- This piece joins a scanner's swivelling bracket to a T-slot rail. Datum: the swivel axis, on the face towards the bracket; x runs along the rail.
- Rail: flat front face 40 mm high, slot 8 on the centre line. M5 × 16 button-head screws (head 9.5 × 2.75 mm) go into T-nuts whose threads start 3.5 mm behind the rail's face.
- Bracket: flat steel leg, 82 mm wide, reaching 31.5 mm below the axis. It turns 18° each way over the whole face, so nothing but the pivot may stand proud.
- Pivot: an 8 mm grooved pin, pressed in on the axis.
- Bracket screws: four M4 at x ±19, y ±15 (AMPS pattern), reaching up to 8.2 mm below the face. They mustn't touch the rail.
- Loads: 18 N acting 91 mm in front of the face, and 1.1 Nm about the axis.
- Damp factory air; 4,000 a year.

A flat plate with holes needs no casting die at 4,000 a year. I mill it from 6061-T6 flat bar in two set-ups and anodise it black.

It is 11 mm thick. The M4 screws reach 8.2 mm in and stay 2.8 mm clear of the rail. Counterbores 10 mm wide and 3 mm deep sink the M5 heads 0.25 mm below the face, so the bracket passes over them. The 8 mm left under each head lets the screw reach 4.5 mm into its nut.

The rail screws sit at x ±43, outside the bracket's 41 mm half width, so their sockets can be reached while the bracket stands straight. That makes the plate 98 mm long, with a 1 mm rim at each counterbore.

The plate is 46 mm high, with a 62 mm round lobe about the axis. When a knock lifts the bracket, its leg levers on the lobe's top edge, 8 mm further from the screws than the plate's own edge.

The model, in FreeCAD:

```python
"""Adapter. The face that carries the bracket is z = 0."""

import FreeCAD as App
import Part
from FreeCAD import Vector


def four(x, y, centre=0):
    """The corners of a rectangle whose centre lies on the x axis."""
    return [(centre + i * x, j * y) for i in (-1, 1) for j in (-1, 1)]


CLEARANCE = {2: 2.4, 2.5: 2.9, 3: 3.4, 4: 4.5, 5: 5.5}
PIVOT_D = 8
AMPS = four(19, 15)  # AMPS pattern, 38 x 30
ADAPTER_L, ADAPTER_W, ADAPTER_T, ADAPTER_CORNER, LOBE_D, LOBE_BLEND, EDGE_BREAK = 98, 46, 11, 5, 62, 9, 0.5
RAIL_SCREWS, RAIL_COUNTERBORE = [(-43, 0), (43, 0)], (10, 3)  # the adapter is clamped first, and the scanner aimed on it


def upright(shape):
    """The edges that run through the full thickness."""
    return [e for e in shape.Edges if e.BoundBox.ZLength > ADAPTER_T / 2]


def drill(x, y, diameter, depth=ADAPTER_T):
    """A cylinder that goes down from z = 0."""
    return Part.makeCylinder(diameter / 2, depth, Vector(x, y, 0), Vector(0, 0, -1))


lobe = Part.makeCylinder(LOBE_D / 2, ADAPTER_T, Vector(0, 0, -ADAPTER_T))

adapter = Part.makeBox(ADAPTER_L, ADAPTER_W, ADAPTER_T, Vector(-ADAPTER_L / 2, -ADAPTER_W / 2, -ADAPTER_T))
adapter = adapter.makeFillet(ADAPTER_CORNER, upright(adapter))
adapter = adapter.fuse(lobe).removeSplitter()
adapter = adapter.makeFillet(LOBE_BLEND, [e for e in upright(adapter) if abs(e.CenterOfMass.x) < LOBE_D / 2])
adapter = adapter.makeChamfer(EDGE_BREAK, [e for e in adapter.Edges if e.CenterOfMass.z > -0.001])

holes = []
for x, y in RAIL_SCREWS:
    holes += [drill(x, y, CLEARANCE[5]), drill(x, y, *RAIL_COUNTERBORE)]
holes += [drill(x, y, 4) for x, y in AMPS]
holes.append(drill(0, 0, PIVOT_D))

for hole in holes:
    adapter = adapter.cut(hole)

result = adapter
Part.show(result)
```
